A 7.5 kg robotic mower finds obstacles by running into them at 0.33 m/s with this part, which then slides back 8 mm. Measure x from the drive axle (nose at −x), y from the centre line, z from the ground. Four posts of 8.4 mm at x = −272 and −182, y = ±138, carry it between a shoulder at z = 119.1 and 15 mm washers at z = 115.7. Two springs of 9 mm at y = ±60, z = 105, push it forward from seats at x = −341, with 8 N each at 23 mm length. It carries two ring magnets, 15 mm across, on 4.2 mm screws at (−310, ±122), underside at z = 132.3. The shell's edge is at z = 122. A charging head, ±36 mm wide with its underside at z = 121, enters over the nose. The wheels begin at x = −115; casters swing within 68 mm of (−292, ±88). Width is limited to 450 mm. Feet should be kept out. 20,000 a year.

It will be knocked every day, so I mould it in PP, 3 mm thick, which bends and springs back. It wraps the nose and both flanks back to the wheels, 388 mm wide, so touches at the corners count too.

The flat top hangs on the posts. Its slots are 16.8 × 9.6 mm, which gives an 8.4 mm post its 8 mm of travel and some play. Seats with pegs take the springs, and two arms reach inward with the magnets.

In the middle the top dips to about z = 109, counting its ribs, so the charging head passes with 12 mm to spare.

The skirt ends 35 mm above the ground at the sides and 76 mm in front, where grass must pass upright. There twelve ribs, about 26 mm apart, stiffen the face and run on as teeth to 35 mm, a comb against feet. A child's foot is about 50 mm high at the instep: it would slide under teeth and sides that end at 60 mm, with 10 mm to spare. At 35 mm they let the toes under, but stop the foot before its instep. At each corner the skirt comes down to that height 24 mm beside the last tooth, so the gap there is no wider than between the teeth, where the grass passes upright.

The model, in build123d:

```python
"""Bumper. x and y are the brief's; z starts 12 mm lower, so the ground is at z = 12."""

import functools
import math
from build123d import *

BUMPER_WALL, BUMPER_TOP, BUMPER_HEM, BUMPER_FRONT_HEM = 3, 131, 47, 88  # sides and teeth end at the hem, 35 above the ground, to stop a child's foot
BUMPER_NET = [
    ((-400, 0), (-397, 0, 125), (-386, 0)), ((-400, 38), (-397, 38, 125), (-386, 36)), ((-396, 78), (-393, 78, 125), (-382, 75)),
    ((-388, 118), (-385, 117, 124), (-374, 113)), ((-373, 159), (-370, 157, 123), (-360, 149)), ((-342, 187), (-340, 185, 121), (-333, 173)),
    ((-300, 194), (-300, 192, 119), (-297, 179)), ((-240, 194), (-240, 192, 118), (-240, 179)), ((-180, 194), (-180, 192, 118), (-180, 179)),
    ((-125, 194), (-125, 192, 118), (-125, 179)), ((-85, 194), (-86, 192, 118), (-90, 179)), ((-55, 160), (-57, 159, 118), (-68, 152)),
    ((-55, 80), (-57, 80, 118), (-68, 78)), ((-55, 0), (-57, 0, 118), (-68, 0)),
]
BUMPER_RIBS = [(13, -399), (39, -398), (65, -396), (91, -392), (117, -386), (141, -377.5)]  # y, x of the skirt there
BUMPER_END = [(-118, BUMPER_HEM), (-120, 94), (-138, 120), (-140, BUMPER_TOP + 5)]  # x, z
DISH_Z, DISH_Y, DISH_SLOPE = 120, 44, 0.6  # its top dips under the charging head: height, half width of the floor, rise per mm
BUMPER_INSIDE = (-364, 125)  # inner edge of its top: x, y
BUMP_TRAVEL = 8
BUMPER_POSTS = [(x, s * 138) for x in (-272, -182) for s in (-1, 1)]
BUMP_SPRING_Y = 60
BUMP_SPRING_Z = 117
BUMP_SENSOR = (-316, 101)
BUMP_MAGNET = (BUMP_SENSOR[0] + 6, 122, 144.3)
BIG = (3.4, 8.4, 4.6)
SIDES = (-1, 1)


def tan(degrees):
    return math.tan(math.radians(degrees))


def polar(r, degrees, x=0):
    return x + r * math.cos(math.radians(degrees)), r * math.sin(math.radians(degrees))


def pin(tip, root, d, draft=0.6):
    """A round boss or core pin: d across at its tip, wider by the draft toward its root."""
    way = Vector(root) - Vector(tip)
    at = Plane(tip, z_dir=way)
    return Solid.make_cone(d / 2, d / 2 + way.length * tan(draft), way.length, at) if draft else Solid.make_cylinder(d / 2, way.length, at)


def post(x, y, tip, root, d, draft=0.6):
    return pin((x, y, tip), (x, y, root), d, draft)


def pilot(mouth, end, d):
    """A cored hole for a thread-forming screw, d across at its mouth."""
    return pin(mouth, end, d, -0.55)


def outline(points, z=None):
    return Wire.make_polygon([(*p, z) for p in points] if z is not None else points)


def frustum(*rings):
    """A solid with flat sides through rings of corners."""
    sides = [[a[k - 1], a[k], b[k], b[k - 1]] for a, b in zip(rings, rings[1:]) for k in range(len(a))]
    return Solid(Shell([Face(outline(corners)) for corners in (*sides, rings[0], rings[-1])])).fix()


def flared(small, large):
    """The solid between two outlines, of which the one is the other grown all round."""
    rise = small.center() - large.center()
    rise, grow = Vector(0, 0, rise.Z), (large.bounding_box().size.Y - small.bounding_box().size.Y) / 2
    if grow < 0:
        return flared(large, small)
    prism = Solid.extrude(Face(large), rise)
    sides = [face for face in prism.faces() if abs(face.normal_at().Z) < 0.5]
    return prism.draft(sides, Plane(large.center(), z_dir=rise), math.degrees(math.atan(grow / rise.length))) if grow > 1e-6 else prism


def rounded(x0, x1, half, r, z, grow=0):
    """A rectangle with round corners about y = 0, grown all round."""
    face = Face(outline([(x0 - grow, -half - grow), (x1 + grow, -half - grow), (x1 + grow, half + grow), (x0 - grow, half + grow)], z))
    return face.fillet_2d(r + grow, face.vertices()).outer_wire()


def ruled(rings):
    """A solid with straight flanks through rings of as many edges each."""
    sides = [Face.make_surface_from_curves(a, b) for near, far in zip(rings, rings[1:]) for a, b in zip(near, far)]
    return Solid(Shell([*sides, Face(Wire(rings[0])), Face(Wire(rings[-1]))])).fix()


def tray(shape, tip, root, grow=0, draft=1):
    """A drafted block on a rounded rectangle (x0, x1, half width, corner): grown by grow at its tip, wider toward its root."""
    return flared(rounded(*shape, tip, grow), rounded(*shape, root, grow + abs(root - tip) * tan(draft)))


def rib(a, b, tip, root, t, draft=0.6):
    """A drafted rib from a to b, t thick at its tip."""
    along = (Vector(b) - Vector(a)).normalized()
    across, grow = Vector(-along.Y, along.X), abs(root - tip) * tan(draft)
    ring = lambda z, g: [Vector(*p, z) + along * (g * e) + across * ((t / 2 + g) * s) for p, e, s in ((a, -1, -1), (b, 1, -1), (b, 1, 1), (a, -1, 1))]
    return frustum(ring(tip, 0), ring(root, grow))


def along_x(points, x0, x1):
    return Solid.extrude(Face(outline([(x0, y, z) for y, z in points])), (x1 - x0, 0, 0))


def along_y(points, y0, y1):
    return Solid.extrude(Face(outline([(x, y0, z) for x, z in points])), (0, y1 - y0, 0))


def both(points):
    """A half outline (across, other) with its mirror image."""
    return [*points, *[(-a, b) for a, b in reversed(points) if a]]


def closed_curve(points):
    """A smooth ring through the points, in six arcs."""
    count = len(points)
    at = lambda k: points[k % count]
    way = lambda k: ((at(k + 1) - at(k - 1)) * 8 - (at(k + 2) - at(k - 2))) / 12
    ends = [round(k * count / 6) for k in range(7)]
    return Wire([Edge.make_spline([at(k) for k in range(a, b + 1)], [way(a), way(b)], parameters=list(range(b - a + 1)), scale=False) for a, b in zip(ends, ends[1:])])


def skin(net, blends, up, wall=0):
    """A smooth body, symmetric about y = 0. Each row of the net runs from the open side to the top, up; the rows' points form closed
    rings, of which the first and the last are flat. Flanks between the rings meet in blends. With wall: the room inside."""
    up, rows = Vector(up), [[Vector(p) for p in row] for row in net]
    rows += [[Vector(p.X, -p.Y, p.Z) for p in row] for row in rows[-2:0:-1]]
    count = len(rows)
    rows = [[(a + b * 4 + c) / 6 for a, b, c in zip(rows[j - 1], rows[j], rows[(j + 1) % count])] for j in range(count)]
    hand = math.copysign(1, sum(rows[j - 1][0].cross(rows[j][0]).dot(up) for j in range(count)))
    lines = []
    for j, row in enumerate(rows):
        moved = []
        for k, p in enumerate(row):
            run = (rows[(j + 1) % count][k] - rows[j - 1][k]) * hand
            below = run.cross(p - row[k - 1]).normalized() if k else None
            above = run.cross(row[k + 1] - p).normalized() if k < len(row) - 1 else up
            if below is None:
                flat = above - up * above.dot(up)
                moved.append(p - flat * (wall / flat.dot(above)) - up * (wall > 0))
            else:
                moved.append(p - (below + above) * (wall / (1 + below.dot(above))))
        line = [moved[0]]
        for a, p, b, size in zip(moved, moved[1:], moved[2:], blends):
            size = min(size, 0.42 * (a - p).length, 0.42 * (b - p).length)
            start, end = p + (a - p).normalized() * size, p + (b - p).normalized() * size
            line += [start, (start + p * 2 + end) / 4, end]
        lines.append([*line, moved[-1]])
    rings = [closed_curve(ring) for ring in zip(*lines)]
    bands = [rings[k:k + 2] for k in range(0, len(rings), 3)] + [rings[k:k + 3] for k in range(1, len(rings) - 2, 3)]
    faces = [face for band in bands for face in Shell.make_loft(band, len(band) == 2).faces()]
    return Solid(Shell([*faces, Face(rings[0]), Face(rings[-1])])).fix()


def bumper_dish(wall):
    """The dip in the bumper's top, with its rounded front edge."""
    rings = []
    for s, out in ((-1, 30), (-1, 0), (1, 0), (1, 30)):
        y, z = s * (DISH_Y + out + 0.28 * wall), DISH_Z - 8 + out * DISH_SLOPE
        arc = [(u, y, z + v) for u, v in (polar(8 - wall, a, BUMPER_NET[0][1][0] + 5.5) for a in (170, 130, 90))]
        rest = [arc[2], (BUMPER_INSIDE[0] + 30, y, arc[2][2]), (BUMPER_INSIDE[0] + 30, y, 150), (-410, y, 150), (-410, y, arc[0][2]), arc[0]]
        rings.append([Edge.make_three_point_arc(*arc), *(Edge.make_line(a, b) for a, b in zip(rest, rest[1:]))])
    return ruled(rings)


@functools.cache
def bumper_body(wall=0):
    net = [[(*skirt, BUMPER_HEM - 8), edge, (*top, BUMPER_TOP)] for skirt, edge, top in BUMPER_NET]
    body = skin(net, (3.5,), (0, 0, 1), wall)
    # Each end is scooped out toward the wheel, down to a ledge
    scoop = lambda s, z, x, y: outline([(x - wall * 1.2, s * (y - wall * 1.1)), (-100, s * (y - wall * 1.1)), (-100, s * 215), (x - 12 - wall * 1.2, s * 215)], z)
    return body.cut(bumper_dish(wall), *(Solid.make_loft([scoop(s, 97 - wall, -157, 187), scoop(s, 136 - wall, -180, 176)], True) for s in SIDES))


def under_bumper():
    """All that lies under the skirt's lower edge, which is raised over the comb."""
    return along_x(both([(260, 20), (260, BUMPER_HEM), (165, BUMPER_HEM), (149, BUMPER_FRONT_HEM)]), -460, 0)


def behind_bumper():
    return along_y([*BUMPER_END, (-140, 180), (0, 180), (0, BUMPER_HEM)], -260, 260)


@functools.cache
def make_bumper():
    under, (inside_x, inside_y) = BUMPER_TOP - BUMPER_WALL, BUMPER_INSIDE
    with BuildPart() as bumper:
        add(bumper_body())
        add([bumper_body(BUMPER_WALL), under_bumper(), behind_bumper()], mode=Mode.SUBTRACT)
        teeth, hem = [], BUMPER_FRONT_HEM
        for y, x in BUMPER_RIBS:  # the comb: each rib runs over the top, down the skirt and ends in a tooth
            round_off = (y / BUMPER_RIBS[-1][0]) ** 2
            crest = [(x - 1.3, hem), (x + 0.9, BUMPER_TOP - 6 - 4 * round_off), (x + 4.3, BUMPER_TOP - 2.8 - 2.4 * round_off), (x + 11.5 + 3 * round_off, BUMPER_TOP + 1), (x + 27, BUMPER_TOP + 1)]
            buried = [(x + 27, under + 1.5), (x + 13 + 2 * round_off, under + 1.5), (x + 3.4, under - 6 - 3 * round_off), (x + 1.6, hem)]
            if y < DISH_Y:
                crest = [(x - 1.3, hem), (x + 0.4, DISH_Z - 3), (x + 2.8, DISH_Z - 0.2), (x + 7, DISH_Z + 1), (x + 27, DISH_Z + 1)]
                buried = [(x + 27, DISH_Z - 1.5), (x + 6, DISH_Z - 1.5), (x + 3, DISH_Z - 5), (x + 1.6, hem)]
            tooth = [(x - 1.3, hem), (x + 8, BUMPER_HEM), (x + 13, BUMPER_HEM), (x + 22, hem - 2), (x + 23, buried[0][1]), *buried[1:]]
            for s in SIDES:
                teeth += [along_y(crest + buried, s * y - 1, s * y + 1), along_y(tooth, s * y - 3, s * y + 3) & rib((-410, s * y), (-340, s * y), BUMPER_HEM - 3, BUMPER_TOP, 1.5, 0.55)]
        add(teeth)
        add(tray((inside_x, 0, inside_y, 32), DISH_Z - BUMPER_WALL - 2, BUMPER_TOP + 3, 0, 0), mode=Mode.SUBTRACT)
        with BuildSketch(Plane.XY.offset(under - 1)):  # slots for the four posts that carry it
            with Locations([(x - BUMP_TRAVEL / 2, y) for x, y in BUMPER_POSTS]):
                SlotOverall(BUMP_TRAVEL + BIG[1] + 0.4, BIG[1] + 1.2)
        extrude(amount=5, mode=Mode.SUBTRACT)
        for s in SIDES:  # spring seats and the magnets' posts
            y, z = s * BUMP_SPRING_Y, BUMP_SPRING_Z
            add(rib((inside_x - 1.3, y - 7), (inside_x - 1.3, y + 7), z - 8, under + 1, 2.4, 0.55).cut(bumper_dish(1)))
            add(along_y([(inside_x - 1, z - 3.3), (inside_x + 4, z - 3.3), (inside_x + 6, z - 1.5), (inside_x + 6, z + 1.5), (inside_x + 4, z + 3.3), (inside_x - 1, z + 3.3)], y - 1, y + 1))
            x, y, z = BUMP_MAGNET[0], s * BUMP_MAGNET[1], BUMP_MAGNET[2]
            add([rib((x, y - s * 5), (x, s * (inside_y + 2)), BUMPER_TOP, under, 12), post(x, y, z, under + 1, BIG[1])])
            add(pilot((x, y, z), (x, y, BUMPER_TOP - 0.5), BIG[0]), mode=Mode.SUBTRACT)
    return bumper.part


result = make_bumper()
```
